- Keeps the swinging cabin of a toy cable car on its axle.
- Axle: 8.3 mm in diameter, hollow. Its bore is a hexagon 5 mm across flats and 13.8 mm deep. From 4.2 mm inside the mouth, six crush ribs stand to a circle of about 4.6 mm.
- Cabin: an eye of 12 mm outside and 8.55 mm bore swings up to 40° each way on the axle. Its face lies 0.3 mm short of the axle's end and must keep that float.
- Load: 25 N along the axle, if a child pulls the cabin askew.
- Fitted with finger and thumb, without tools or glue.
- Indoor use; 50,000 a year.

The axle's bore invites a push-in pin. This one is 4.9 mm in diameter and 8 mm long, so its last 3.8 mm crushes the ribs by about 0.2 mm. I expect at least 40 N of hold against the 25 N asked, to be tested.

A 12 mm disc, 1.5 mm thick, overlaps the eye by 1.7 mm all round. It seats on the axle's end and not on the eye, so the 0.3 mm of float remains.

For fingers there is an arched tab, 2.2 mm thick and 7.5 mm high, with a ridge across each face.

A solid 5 mm pin would sink as it cools and lose its fit. Two flutes, 2.2 mm wide, core it down to a 1.5 mm web. ABS is moulded in a tool that parts in the plane of the tab, so each half forms one flute and one ridge, and no slide is needed.

The part in FreeCAD (millimetres):

```python
"""Swivel lock."""

from math import cos, pi, radians, sin, tan

import FreeCAD as App
import Part
from FreeCAD import Vector

WALL = 1.5
DRAFT = 2
BORE_DRAFT = 0.5
SLIP = 0.1  # on the diameter of the pilot that leads a push fit
LEAD = 0.4  # lead-in chamfers
TAB_T = 2.2
SWIVEL_PIN_D, SWIVEL_PIN_L, SWIVEL_LOCK_D, SWIVEL_TAB_H = 5, 8, 12, 7.5
GRIP_RIDGE, SWIVEL_FLUTE_W = (1.2, 0.4), 2.2  # across each face of a tab: width, height; the flutes that core the swivel lock's pin

X, Z = Vector(1, 0, 0), Vector(0, 0, 1)


def peg(d, start, end, angle=BORE_DRAFT):
    """Pins or axles with a lead-in at the end."""
    direction = Z if end > start else -Z
    length = abs(end - start) - LEAD
    r = d / 2 - length * tan(radians(angle))
    shaft = Part.makeCone(d / 2, r, length, Vector(0, 0, start), direction)
    tip = Part.makeCone(r, r - LEAD * tan(radians(30)), LEAD, Vector(0, 0, start) + direction * length, direction)
    return shaft.fuse(tip)


def turned(points):
    """Revolves a half section of (radius, z) about Z."""
    section = [Vector(r, 0, z) for r, z in points]
    return Part.Face(Part.makePolygon(section + section[:1])).revolve(Vector(0, 0, 0), Z, 360)


def slot_wire(half, r, z):
    """A slot along X, with its end centres at +-half."""
    a, b = Vector(-half, -r, z), Vector(half, -r, z)
    c, e = Vector(half, r, z), Vector(-half, r, z)
    return Part.Wire([
        Part.LineSegment(a, b).toShape(),
        Part.Arc(b, Vector(half + r, 0, z), c).toShape(),
        Part.LineSegment(c, e).toShape(),
        Part.Arc(e, Vector(-half - r, 0, z), a).toShape(),
    ])


def drafted_slot(length, width, height, angle):
    """A slot of that size at the start, narrowing by the draft angle."""
    half = (length - width) / 2
    end_r = width / 2 - height * tan(radians(angle))
    return Part.makeLoft([slot_wire(half, width / 2, 0), slot_wire(half, end_r, height)], True, True)


d = SWIVEL_LOCK_D
tab_h = SWIVEL_TAB_H
pin_d = SWIVEL_PIN_D
pin_l = SWIVEL_PIN_L

ridge_w, ridge_h = GRIP_RIDGE

# arch, drawn on YZ so that the seam of the revolved faces lies outside the tab
arch_r, top, arch_fillet = d / 2 - 0.3, WALL + tab_h, 0.38 * d
p0, p1 = Vector(0, 0, 0), Vector(0, arch_r, 0)
p2 = Vector(0, arch_r, top - arch_fillet)
p3 = Vector(0, arch_r - arch_fillet, top)
p4 = Vector(0, 0, top)
middle = Vector(0, arch_r - arch_fillet + arch_fillet * cos(pi / 4), top - arch_fillet + arch_fillet * sin(pi / 4))
arch = Part.Face(Part.Wire([
    Part.LineSegment(p0, p1).toShape(),
    Part.LineSegment(p1, p2).toShape(),
    Part.Arc(p2, middle, p3).toShape(),
    Part.LineSegment(p3, p4).toShape(),
    Part.LineSegment(p4, p0).toShape(),
]))
tab = arch.revolve(Vector(0, 0, 0), Z, 360).common(
    Part.makeBox(2 * d, TAB_T, top - WALL / 2, Vector(-d, -TAB_T / 2, WALL / 2))
)

disc = turned([(0, 0), (pin_d / 2 + WALL, 0), (d / 2, 0.1), (d / 2, WALL - LEAD), (d / 2 - LEAD, WALL - 0.1), (0, WALL + 0.1)])
lock = tab.fuse(disc).fuse(peg(pin_d - SLIP, 0, -pin_l))

for side in (1, -1):
    outward = App.Rotation(X, side * 90)
    ridge = drafted_slot(0.6 * d, ridge_w, ridge_h, 20)
    ridge.Placement = App.Placement(Vector(0, -side * TAB_T / 2, WALL + 0.6 * tab_h), outward)
    lock = lock.fuse(ridge)
    if pin_d > 2 * WALL:
        flute = drafted_slot(pin_l - WALL, SWIVEL_FLUTE_W, pin_d / 2, -DRAFT)
        flute.Placement = App.Placement(Vector(0, -side * WALL / 2, 0.3 - pin_l / 2), outward * App.Rotation(Z, 90))
        lock = lock.cut(flute)

result = lock.removeSplitter()
Part.show(result)
```
